This is the pivot on which a derailleur's whole body swings, fixed to the plate that holds it to the bicycle.

Distances are along the pivot axis from the mounting plate's outer face.

- The mounting plate lies from -3 to 0, a stop plate from 0 to 2. Both have a 5.7 mm square hole with 0.8 mm corners. They must be clamped together for good and not turn on each other under 1.5 N m.
- The body's bush has a 7.1 mm bore and reaches from 3.5 to 31.7. It turns through 70° with about 0.1 mm of end play at each end.
- A cap over the outer end leaves room up to 34.2.
- The body goes on last, against a spring that pushes it outward with 30 N, and must then be secured from the side.
- Worst load: a 50 N knock along the axis, 80 mm out on the body.
- Greased, but exposed to rain. 500,000 a year.

The knock bends the shaft with 50 × 80 = 4 N m. The weakest section is the neck in the two plates. It is 5.6 mm square with 0.8 mm corners, and as the body swings, the knock can bend it across those corners. There its section modulus is least, about 21.5 mm³, so it sees some 186 MPa. That suits C10C, which is also soft enough to stake.

The square neck fills both plates and keeps them in line. Its end is staked to a head 8 mm across and 0.8 mm high, which clamps the plates against a collar of 10.5 mm. The collar ends at 3.4, where the bush's foot runs with 0.1 mm of play.

The 7 mm journal runs on to a groove at 31.8, 6 mm across, for a standard E-ring, which slides on from the side. A land of 1.2 mm backs the ring, and the shaft ends at 33.75, inside the cap.

Cold heading gives collar and square in one piece, the groove is rolled, and zinc keeps off rust.

The model, in OpenSCAD:

```openscad
// Upper shaft.

$fn = 96;

CLAW_T = 3;
SHAFT_D = 7;
COLLAR_D = 10.5;
END_PLAY = 0.1;
CLIP_GROOVE = 6;
CLIP_T = 0.7;
CLIP_LAND = 1.2;
SQUARE = 5.6;
SQUARE_R = 0.8;
STAKE_HEAD = [8, 0.8];
BUSH_RIM = 0.7;
BUSH_FOOT = 3.5;
STOP_T = 2;
FLOOR = 31;
CLIP_Z = FLOOR + BUSH_RIM + END_PLAY;

EDGE_R = 0.3;
eps = 0.01;

// Profile points of a rounded top edge at radius r and height z.
function top_edge(r, z) = [
    for (a = [0 : 7.5 : 90])
        [r - EDGE_R + EDGE_R * cos(a), z - EDGE_R + EDGE_R * sin(a)]
];

// Collar, journal and E-ring groove, from the face that the collar sits on.
module shaft_body(seat) {
    collar = BUSH_FOOT - END_PLAY;
    groove_top = CLIP_Z + CLIP_T + 0.05;
    top = groove_top + CLIP_LAND;

    rotate_extrude()
        polygon(concat(
            [[0, seat], [COLLAR_D / 2, seat]],
            top_edge(COLLAR_D / 2, collar),
            [
                [SHAFT_D / 2, collar],
                [SHAFT_D / 2, CLIP_Z],
                [CLIP_GROOVE / 2, CLIP_Z],
                [CLIP_GROOVE / 2, groove_top],
                [SHAFT_D / 2, groove_top]
            ],
            top_edge(SHAFT_D / 2, top),
            [[0, top]]
        ));
}

// Runs eps into the stake head and the collar.
module square_drive() {
    translate([0, 0, -CLAW_T - eps])
        linear_extrude(CLAW_T + STOP_T + 2 * eps)
            offset(r = SQUARE_R)
                offset(delta = -SQUARE_R)
                    square(SQUARE, center = true);
}

module stake_head() {
    translate([0, 0, -CLAW_T - STAKE_HEAD[1]])
        cylinder(d = STAKE_HEAD[0], h = STAKE_HEAD[1]);
}

union() {
    shaft_body(STOP_T);
    square_drive();
    stake_head();
}
```
